1,280,000 a year: that is 64 for each of 20,000 bicycles. These are the nuts that tension the spokes, and they are turned by hand when a wheel is trued, also after years in salt.

Datum is the seat in the rim, with outwards meaning towards the tyre. The hole is 4.4 mm and opens outwards in a 118 degree cone to 7 mm, which is also the way in for the nut and a screwdriver. The rim's inner surface is 3 mm inwards from the datum, and a spoke key must reach the nut beyond it.

The spoke is 2 mm wire with a 2.3 mm x 56 tpi thread on its last 10 mm. Its tip ends about 1 mm outwards of the datum at full tension, 1,000 N.

Brass C260 is the choice: it doesn't rust onto the spoke, and it is ductile enough to cold head, which suits more than a million a year.

The shank is 4 mm, to pass the hole, and the head 6 mm, with a conical underside that matches the rim's seat. In the shank 1,000 N acts on 8.4 mm², 119 MPa. The shank reaches 9.5 mm inwards, so 6.5 mm shows below the rim, and its last 4 mm are a 3.3 mm square for the key. A slot in the head takes a screwdriver for quick lacing.

The first 4 mm of the mouth are bored out plain to 2.4 mm. The spoke's thread starts 9 mm inwards and the nut's own at 5.5, so 3.5 mm of thread remains for tightening, and the spoke's thread stays hidden inside the mouth.

The model, in FreeCAD:

```python
"""Nipple."""

import math

import FreeCAD as App
import Part
from FreeCAD import Vector

SPOKE_THREAD = (2.3, 25.4 / 56)
NIPPLE = (4, 12)
NIPPLE_HEAD = (6, 2.5)
NIPPLE_SQUARE = (3.3, 4)
NIPPLE_MOUTH, NIPPLE_SLOT = (2.4, 4), (1.2, 1)  # plain counterbore, which leaves 3.5 mm of thread to tension by, and driver slot
DRILL_POINT = math.tan(math.radians(31))  # slope of a 118 degree drill

bottom = Vector(0, 0, -NIPPLE[1] + NIPPLE_HEAD[1])
head_round = 0.8
round_centre = Vector(NIPPLE_HEAD[0] / 2 - head_round, 0, NIPPLE_HEAD[1] - head_round)
round_start = round_centre + Vector(head_round, 0, 0)
round_middle = round_centre + Vector(head_round * math.sqrt(0.5), 0, head_round * math.sqrt(0.5))
round_end = round_centre + Vector(0, 0, head_round)

outline = Part.makePolygon([
    round_end,
    Vector(0, 0, NIPPLE_HEAD[1]),
    bottom,
    Vector(NIPPLE[0] / 2, 0, bottom.z),
    Vector(NIPPLE[0] / 2, 0, 0),
    Vector(NIPPLE_HEAD[0] / 2, 0, (NIPPLE_HEAD[0] - NIPPLE[0]) / 2 * DRILL_POINT),
    round_start,
])
arc = Part.Arc(round_start, round_middle, round_end).toShape()
profile = Part.Face(Part.Wire(outline.Edges + [arc]))
part = profile.revolve(Vector(0, 0, 0), Vector(0, 0, 1), 360)

# Cuts spanner flats.
flats = Part.makeBox(
    NIPPLE_HEAD[0], NIPPLE_HEAD[0], NIPPLE_SQUARE[1],
    Vector(-NIPPLE_HEAD[0] / 2, -NIPPLE_HEAD[0] / 2, bottom.z),
).cut(Part.makeBox(
    NIPPLE_SQUARE[0], NIPPLE_SQUARE[0], NIPPLE_SQUARE[1],
    Vector(-NIPPLE_SQUARE[0] / 2, -NIPPLE_SQUARE[0] / 2, bottom.z),
))
slot = Part.makeBox(
    2 * NIPPLE_HEAD[0], NIPPLE_SLOT[0], 2 * NIPPLE_SLOT[1],
    Vector(-NIPPLE_HEAD[0], -NIPPLE_SLOT[0] / 2, NIPPLE_HEAD[1] - NIPPLE_SLOT[1]),
)

bore = Part.makeCylinder(SPOKE_THREAD[0] / 2, NIPPLE[1], bottom)
mouth = Part.makeCylinder(NIPPLE_MOUTH[0] / 2, NIPPLE_MOUTH[1], bottom)

result = part.cut(flats).cut(bore).cut(mouth).cut(slot).removeSplitter()
Part.show(result)
```
